Each end of a wound stator needs a piece that keeps the wire off the iron and holds the coils in shape while a needle lays them. Two per motor, 10,000 a year.

Measure from the stator axis and the stack's end face. Twelve teeth, 10 mm wide, run from radius 34 to 48.5; the bore's radius is 32 and the slots open 2.6 mm. Holes of 2.4 mm at radius 52.5, at 90°, 210° and 330°, are there to locate it, with a tooth at 0°.

Each coil has 45 turns of 1 mm wire and builds up 2.9 mm at radius 35.3 and 6.2 mm at 47.7. Slot liners, 0.25 mm thick, stand 2 mm out of the stack beside the teeth.

Stay within radius 56 and 10.8 mm of the stack. The winding trips at 130 °C, and the material must not feed a fire.

Heat, creepage and a shape with twelve saddles point to an injection moulding in PBT-GF30 V0.

A strip lies on each tooth, 9.9 mm wide, so the liners' ends stand beside it and wire never meets bare iron. It is 3 mm high, 1 mm above the liners, with 1 mm rounded edges so the enamel isn't bent over a corner.

The coil's top is then 3 + 6.2 = 9.2 mm high at the outside, so the outer wall is 10 mm. At the bore it is 5.9 mm, and an 8 mm flange keeps it back. Flanges 15.6 mm wide would come within 1.9 mm of each other at their inner corners and narrow the needle's way through the 2.6 mm slot by 0.7 mm. Each flange is therefore 14.5 mm wide; the gap is 3.0 mm, which clears the slot even with the pegs' 0.2 mm of play to either side. The needle's path there must still be tried before the tool is cut.

Three 2 mm pegs, 3 mm long, locate it; the coils hold it down. The peg pattern is symmetrical about a tooth, so one moulding fits both ends. Walls have 1° of draft.

The part in build123d (millimetres):

```python
"""End insulator M. Lies on the end of the stack: a strip on each tooth, between an outer wall and a flange that keep the coil. The liners' ends stand beside the strips."""

import math
from dataclasses import dataclass
from build123d import *

DRAFT = 1  # degrees, on outer walls
GASKET = 0.8
SLOTS = 12  # one coil a tooth
HALF_SLOT = 180 / SLOTS
LAMINATION = 0.35
LINER = 0.25
AIR_GAP = 1
PEG_D = 2
PEG_L = 3
PEG_ANGLES = (90, 210, 330)
INSULATOR_WALL, SADDLE = 2, 1  # the wire bends over a rounded saddle, clear of the liner's end
FLANGE_W = 14.5  # leaves the needle 3.0 between neighbours, clear of the slot's opening with the pegs' play
WEDGE_T = 1  # slot wedge and its phase barrier
SEAL_W = 7
TRACK_UNDER = 0.2  # the seal's track is this much under the bearing's bore, so that the ring passes it freely
RING_PROUD = 0.25  # the front outer ring stands out of its seat, so that the retainer clamps it
ENCODER_HUB = (13, 11, 14)  # diameter; heights of the shaft's end and of the centre screw's head
POST_H = 6


@dataclass(frozen=True)
class Bearing:
    name: str
    bore: float
    outside: float
    width: float
    inner_ring: float  # its outside diameter
    grams: tuple = ()  # inner ring, outer ring with the balls


@dataclass(frozen=True)
class Brake:
    torque: float
    d: float
    length: float
    circle: float
    screw: tuple  # thread, length, depth of the counterbore
    layers: tuple  # cover plate, friction disc, pressure plate
    hub: tuple  # bore, over the teeth, length
    key: tuple  # width, length
    grams: tuple  # coil body, pressure plate, disc


@dataclass(frozen=True)
class Socket:
    """A round receptacle with a square flange."""
    name: str
    square: float
    centres: float
    flange_t: float
    barrel: tuple  # diameter, height over the seat
    back: tuple  # diameter, depth
    screw: float
    pins: tuple  # count, diameter
    cutout: float


class Motor:
    """What follows from a motor's sizes."""
    post_h, key_angle, teeth = POST_H, 0, (60, 90, 120)  # teeth: where the three phases begin

    def __init__(self):
        self.half = self.square / 2
        self.stack_end = self.stack_z + self.stack
        self.sheets = round(self.stack / LAMINATION)
        self.core_l = self.stack / self.rings
        self.core_r = self.bore / 2 - AIR_GAP - self.magnet_t
        self.tip_x = self.bore / 2 + self.tip
        self.coil_x = (self.tip_x + LINER + WEDGE_T + 0.05, self.yoke_x - 0.8)
        self.saddle_h = self.plate_t + SADDLE
        self.track_d = self.front.bore - TRACK_UNDER
        self.seal_end = self.boss_z + SEAL_W
        self.lip_d = self.seal_d - 2
        self.front_end = self.front_z + self.front.width
        self.seat_end = self.front_end - RING_PROUD
        self.hub_z = self.brake_z - self.brake.hub[2]
        self.rear_z = self.brake_z + 1
        self.wave_z = self.rear_z + self.rear.width
        self.wave_end = self.wave_z + self.wave[3]
        self.encoder_z = self.lip_z + self.post_h
        self.stub_end = self.encoder_z + ENCODER_HUB[1]
        self.place = Plane((*self.stands_at, self.half), Vector(0, 1, 0).rotate(Axis.Z, self.heading), Vector(1, 0, 0).rotate(Axis.Z, self.heading)).location


class Small(Motor):
    """Frameless: the painted stack is the body."""
    tag, stands_at, heading = "S", (-179, -171), 37.5
    square, flange_t, corner_r = 90, 6, 5
    pilot_d, pilot_h, bolt_circle, bolt_d = 80, 3, 100, 6.6  # 90 frame flange
    flat, notch, notch_r = 27, 29.5, 6.5  # half of a flat side; corner channel
    boss_d, boss_z, seal_d, web_z = 41, -6, 35, 2
    shaft_end = ((11, -32),)  # diameter, where it begins
    journal_z, end_thread, out_key = -8, (4, 10), (4, 16, -20)  # key: width, length, middle
    seal_lead = 2  # DIN 3760: the lead-in takes this off the diameter
    body_end, shell = 144, 3.5
    net = ((-37, 1.3), (-20, 0), (-15, 0), (-8.3, 3.3))  # place, slack
    ties, meshes = (-17,), 9
    # inside
    front, front_z, circlip = Bearing("6203", 17, 40, 12, 24.4), 3, (16.2, 1, 3.8, 2.3)  # DIN 471: groove, thickness, lug, back
    retainer, retainer_circle, retainer_screw = (56, 35, 1.5), 47, (3, 8)
    stack_z, stack, bore, tooth, tip, opening, yoke_x = 26, 63, 50, 7.5, 1.5, 2.2, 36  # the stack is built to height, within 0.2, not to a count of sheets
    peg_r = 39.5
    plate_t, wall_h, winding = 1.5, 7.5, (0.75, 36, 23)  # wire, turns, grams a coil: 0.63 N m an ampere
    poles, rings, stagger, magnet_t = 8, 2, 7.5, 3
    shoulder_d, core_d, core_key, ring_t = 23, 25, (8, 56), 4
    brake, brake_z = Brake(3, 68, 26, 58, (4, 30, 4.5), (2.5, 4, 3), (20, 34, 15), (6, 12), (370, 55, 20)), 128
    rear, wave = Bearing("6202", 15, 35, 11, 21.4), (34.6, 29, 0.4, 1.7, 3, 60)  # wave washer: outside, inside, sheet, fitted and free height, force
    wall_z, lip_z, lip_hole = 140, 144, 22
    tie_at, tie_bolt, tie_sink = (23, 39.5), (4, 120), (8, 6)
    dowel, dowel_in = (4, 20), 8  # two in each shield
    spigot_d, spigot_l, cord = 80, 5.5, 1.5
    post_h, encoder_seat = 0, 64
    lead_d, lead_at, lead_tilt, lead_spot, bush_l = 10, (5, 43.3, 106), 20, (12.5, 5), 9  # drilled into the power box through the shield's mouth
    # power box
    box_w, box_top, box_z, box_wall, box_r, box_blend = 34, 69, (97, 138), 3.5, 2.5, 1.5
    socket_y, socket_centres, ear_r, ear_z = 57, 39, 6, 108
    earth, socket_body = (-6.5, 58), (24, 15)
    # encoder cap
    cap_d, cap_flange, cap_lug, cap_end, shelf_end, shelf_y, cap_wall = 87.4, 149, 154, 170, 195, -1, 3
    cap_bore = 80.3
    cap_screw_at, dsub_z, dsub_centres, hood_centres = (-24, 40.5), 184, 33.3, 62
    label = (50, 46, 66)  # width, length, middle
    rated, peak, rpm, radial = 2, 8, 3000, 250


class Medium(Motor):
    """Ribbed extruded housing."""
    tag, stands_at, heading = "M", (70, -170), 35.7
    square, flange_t, corner_d = 128, 12, 164
    pilot_d, pilot_h, bolt_circle, bolt_d, jack_thread = 110, 5, 145, 9, 10  # 130 frame flange
    notch, notch_slope = 42, 48.5  # the corner channel passes an ISO 4762 M10 head and an ISO 7089 M8 washer
    boss_d, boss_z, seal_d, dish_z, web_z = 46, -2, 38, 2, 6
    relief = (3, 57.2, 7.5, 16, 11)  # pocket in the flange: rim, inner radius, depth, bosses of bolts and screws
    side_grooves, groove_w, groove_pitch, groove_first = (4, 6, 8, 8, 8), 3, 5, 18  # their depths
    top_grooves, top_groove = (34, 38.5), (2.5, 2)
    notch_grooves, notch_groove = (55, 58, 61), (1.5, 1)
    screw_at, screw, screw_sink = (30.5, 58.5), (5, 20), (9, 5.5)
    shaft_end = ((22, -45),)
    journal_z, end_thread, out_key, seal_lead = -5, (6, 16), (6, 32, -24), 2.6
    housing_end, body_end = 168, 174
    net = ((-46, 1), (-22, 0), (-15, 0), (-6, 3.1), (-3, 3.3))
    ties, meshes = (-17.5,), 14
    # inside
    front, front_z, circlip = Bearing("6305", 25, 62, 17, 36.6, (60, 170)), 8, (23.9, 1.2, 4.4, 3)
    retainer, retainer_circle, retainer_screw = (83, 55, 2), 72, (4, 10)
    stator_d, stack_z, stack, bore, tooth, tip, opening, yoke_x = 114, 40, 70, 64, 10, 2, 2.6, 48.5
    shrink, pin_l, peg_r = 0.16, 8, 52.5  # the stack is this much over the housing's bore, which outgrows it by 0.10 at 100 C
    plate_t, wall_h, winding = 2, 10, (1, 45, 59)  # 1.2 N m an ampere
    poles, rings, stagger, magnet_t = 8, 2, 7.5, 3.5
    shoulder_d, core_d, core_key, ring_t = 34, 36, (10, 63), 4
    brake, brake_z = Brake(12, 96, 34, 84, (5, 35, 7), (3.5, 5, 4), (28, 44, 23), (8, 20), (1020, 160, 50)), 160
    rear, wave = Bearing("6204", 20, 47, 14, 28.6), (46.6, 39.2, 0.6, 2.2, 3.5, 90)
    wall_z, lip_z, lip_hole = 168, 180, 29
    spigot_d, spigot_l, cord = 112, 7, 1.5
    lead_hole, earth = (14, 140), (2, 154)
    # pedestal and sockets
    pedestal_z, pedestal_w, pedestal_h = 146, 40, 22.5
    bare_seat, pedestal_ring = (42, 0.3, 4), (32, 1.5)  # milled in the housing and kept free of paint: width, depth, corner; O-ring: bore, cord
    socket = Socket("MS3102 shell 20", 38.1, 29.4, 2.3, (31.8, 22.5), (28.6, 10), 3, (9, 2.4), 29.5)
    feedback = Socket("MS3102 shell 20", 38.1, 29.4, 2.3, (31.8, 22.5), (28.6, 10), 3, (17, 1.6), 29.5)
    cap = (34, 16, 38)  # outside, length, rim
    # encoder housing
    drum_d, drum_front, drum_seam, drum_step, drum_end, drum_wall = 90, 179, 184, 0.5, 233, 3
    cover_h, cover_wall = 12, 2.5
    cover_lug, cover_foot, foot_out = 7.4, 4, 3.9  # a foot stands outside each screw, and the gasket passes inside it
    tower_top, tower_w, tower_foot, pad_top, pad_w, pad_end, feedback_z = 75.5, 48, 55, 77.5, 41, 221, 201
    drum_pilot, drum_circle, cover_screws = 56, 70, ((18.5, 56), (26.5, -26.5))
    label, strip, sticker = (43, 71, 72), (39, 6, 32.5), (19, 9, 13, -1.5)
    rated, peak, rpm, radial = 7.2, 18, 2000, 900


class Large(Motor):
    """Smooth extruded housing with a terminal box."""
    tag, stands_at, heading = "L", (-135, 92), 0
    square, flange_t, corner_r = 190, 14, 22
    pilot_d, pilot_h, bolt_circle, bolt_d = 180, 4, 215, 13.5  # IEC 60072-1 flange FF215
    flat, notch, notch_bevel, notch_slope = 57, 62, 89, 72
    boss_d, boss_z, seal_d, dish_z, web_z = 61, -3, 52, 1, 5.5
    relief, relief_land = (3.5, 94, 9, 22, 20), 64  # the land lies between the pockets, in the middle of each side
    back_groove = (85.3, 90.3, 9)  # behind the pilot: radii, depth
    shaft_end = ((22, -65), (28, -17))
    journal_z, end_thread, out_key, seal_lead = -9, (8, 19), (6, 40, -42), 3
    key_angle = -110
    housing_end, body_end = 285, 294
    net = ((-87, -6), (-80, -8.5), (-76, -8.5), (-71, -5.5), (-65, 0), (-31, 0), (-18, 3.3), (-9.5, 6.7), (-4, 6.8))
    ties, meshes = (-33, -78), 12
    # inside
    front, front_z, circlip = Bearing("6307", 35, 80, 21, 49.6, (120, 340)), 8, (33, 1.5, 5.6, 3.9)
    retainer, retainer_circle, retainer_screw = (108, 71, 2.5), 92, (6, 20)
    stator_d, stack_z, stack, bore, tooth, tip, opening, yoke_x = 170, 52, 126, 98, 15.5, 3, 3.6, 72.5
    shrink, pin_l, peg_r = 0.24, 12, 78  # the housing outgrows the stack by 0.16 at 100 C
    plate_t, wall_h, winding = 2.5, 14, (1.5, 44, 222)  # two parallel paths: 1.8 N m an ampere
    teeth = (30, 90, 150)
    poles, rings, stagger, magnet_t = 10, 4, 3, 4.5
    shoulder_d, core_d, core_key, ring_t = 44, 46, (14, 110), 5
    brake, brake_z = Brake(45, 140, 44, 126, (6, 45, 9), (5, 6, 6), (32, 50, 28), (10, 25), (2850, 550, 150)), 244
    rear, wave = Bearing("6205", 25, 52, 15, 33.6), (51.6, 43.5, 0.6, 2.4, 4, 100)
    wall_z, lip_z, lip_hole = 256, 265.5, 31
    screw_at, screw, screw_sink, rear_sink = (50, 85), (8, 25), (14, 8.5), (15, 4.5)
    port_d, channel_d = 6, 10
    spigot_d, spigot_l, cord = 168, 8, 2
    lead_hole, feedback_hole, bush_l, earth = (30, 236), (14, 269), 21, (26.5, 253)
    earth_window = 20  # in the floor of the box, so that the earth screw goes into the housing itself
    bond, bond_boss = (25, 232), (9, 9)  # the box's own earth screw; its boss: diameter, height
    well_d, cover_d, cover_t, cover_circle, cover_screws, cover_ring = 159, 171, 2.5, 153, 6, (163, 2)
    # terminal box and sockets
    box_w, box_z, box_top, box_wall, lid_t, lid_inset = 80, (204, 294), 138.5, 3.5, 3, 3.2
    box_screws = (22, 218, 272)
    socket_y, socket_z, feedback_z = 117, 272, 228
    socket = Socket("40 mm flange", 40, 29.4, 3, (33, 55), (26, 11), 4, (8, 3.6), 27)
    feedback = Socket("M23", 25.7, 19.8, 2, (22.8, 18), (16, 10), 2.5, (12, 1), 17)
    cap, feedback_cap = (42, 24, 42), (27, 13, 28.5)
    label, strip, tape = (41, 65, 166), (39, 6, 129), (13, 25, 27)
    rated, peak, rpm, radial = 28, 70, 1500, 1470


S, M, L = MOTORS = Small(), Medium(), Large()
UNDER_TOP = (Align.CENTER, Align.CENTER, Align.MAX)


def tan(degrees):
    return math.tan(math.radians(degrees))


def turn(point, degrees):
    """A point (x, y, ...) turned about the shaft."""
    c, s = math.cos(math.radians(degrees)), math.sin(math.radians(degrees))
    return (point[0] * c - point[1] * s, point[0] * s + point[1] * c, *point[2:])


def on_circle(d, angles, z):
    return tuple(turn((d / 2, 0, z), a) for a in angles)


def mirrored(quarter):
    """A whole outline from its first quadrant, given anticlockwise."""
    half = [*quarter, *[(-x, y, *r) for x, y, *r in reversed(quarter)]]
    return [*half, *[(-x, -y, *r) for x, y, *r in half]]


def rounded(corners):
    """For each corner (x, y) or (x, y, radius): its point, or start, middle and end of its arc."""
    for before, corner, after in zip(corners[-1:] + corners, corners, corners[1:] + corners[:1]):
        point = Vector(corner[:2])
        if len(corner) == 2:
            yield (point,)
            continue
        a, b = (Vector(before[:2]) - point).normalized(), (Vector(after[:2]) - point).normalized()
        half = math.radians(a.get_angle(b)) / 2
        leg, inset = corner[2] / math.tan(half), corner[2] / math.sin(half) - corner[2]
        yield point + a * leg, point + (a + b).normalized() * inset, point + b * leg


def outline(corners, plane=Plane.XY):
    """A sketch through corners (x, y) or (x, y, radius)."""
    area = sum(a[0] * b[1] - a[1] * b[0] for a, b in zip(corners, corners[1:] + corners[:1]))
    turns, edges = list(rounded(corners if area > 0 else corners[::-1])), []
    for this, following in zip(turns, turns[1:] + turns[:1]):
        if len(this) == 3:
            edges.append(Edge.make_three_point_arc(*this))
        if (following[0] - this[-1]).length > 1e-6:
            edges.append(Edge.make_line(this[-1], following[0]))
    return Sketch([Face(Wire(edges)).moved(plane.location)])


def rectangle(width, height, radius, centre=(0, 0)):
    return outline([(centre[0] + x, centre[1] + y, r) for x, y, r in mirrored([(width / 2, height / 2, radius)])])


def drafted(sketch, start, end, angle):
    """A sketch drawn from z = start to z = end; it narrows on the way by the draft angle."""
    prism = Solid.extrude(sketch.face().moved(Location((0, 0, start))), Vector(0, 0, end - start))
    sides = [f for f in prism.faces() if abs(f.normal_at().Z) < 0.5]
    return prism.draft(sides, Plane((0, 0, start), z_dir=(0, 0, end - start)), angle)


def lug(at, angle, d, reach, root, top, draft):
    """A boss that runs on into a wall, which lies at that angle from it."""
    grow = abs(top - root) * tan(draft)
    r, end = d / 2 + grow, reach + grow
    corners = [turn(p, angle) for p in ((end, -r), (end, r), (-r, r, r - 0.1), (-r, -r, r - 0.1))]
    return drafted(outline([(at[0] + x, at[1] + y, *rest) for x, y, *rest in corners]), root, top, draft)


M.seat_y = M.half - M.bare_seat[1]
M.drum_places = on_circle(M.drum_circle, (60, 120, 240, 300), M.body_end)
M.pedestal_top = M.seat_y + M.pedestal_h
M.drum_z = M.body_end + GASKET
M.cover_places = tuple((side * x, y, M.drum_end) for x, y in M.cover_screws for side in (-1, 1))
LUG_ANGLES = (180, 0, 225, 315)  # from each cover screw to the wall
M.cover_lugs = [Location((x, y), a) for (x, y, _), a in zip(M.cover_places, LUG_ANGLES)]


def slot_angles():
    return [HALF_SLOT + 360 * k / SLOTS for k in range(SLOTS)]


def peg_places(m):
    return on_circle(2 * m.peg_r, PEG_ANGLES, 0)


def dodecagon(apothem):
    with BuildSketch() as sketch:
        RegularPolygon(apothem, SLOTS, major_radius=False, rotation=HALF_SLOT)
    return sketch.sketch


m = M

inner, outer = m.tip_x - 0.05, m.yoke_x + 0.05
with BuildPart() as insulator:
    add(drafted(dodecagon(outer + INSULATOR_WALL + 0.2), 0, m.wall_h, DRAFT))
    add(drafted(dodecagon(outer + m.wall_h * tan(DRAFT)), m.wall_h, 0, DRAFT), mode=Mode.SUBTRACT)
    half = (m.tooth - 0.1) / 2
    strip = outline([(-half, 0), (half, 0), (half, m.saddle_h, SADDLE), (-half, m.saddle_h, SADDLE)], Plane.YZ.offset(inner - 0.5)).face()
    extrude([strip.rotate(Axis.Z, a - HALF_SLOT) for a in slot_angles()], outer - inner + 1)
    add([lug(p, a + 180, PEG_D + 0.8, m.peg_r - outer - 1, 0, m.plate_t, DRAFT) for p, a in zip(peg_places(m), PEG_ANGLES)])
    flange = drafted(rectangle(1.5, FLANGE_W, 0.5, (inner - 0.75, 0)), 0, m.wall_h - 2, DRAFT)
    add([flange.rotate(Axis.Z, a - HALF_SLOT) for a in slot_angles()])
    with Locations(*peg_places(m)):
        Cylinder(PEG_D / 2, PEG_L, align=UNDER_TOP)

result = insulator.part
```
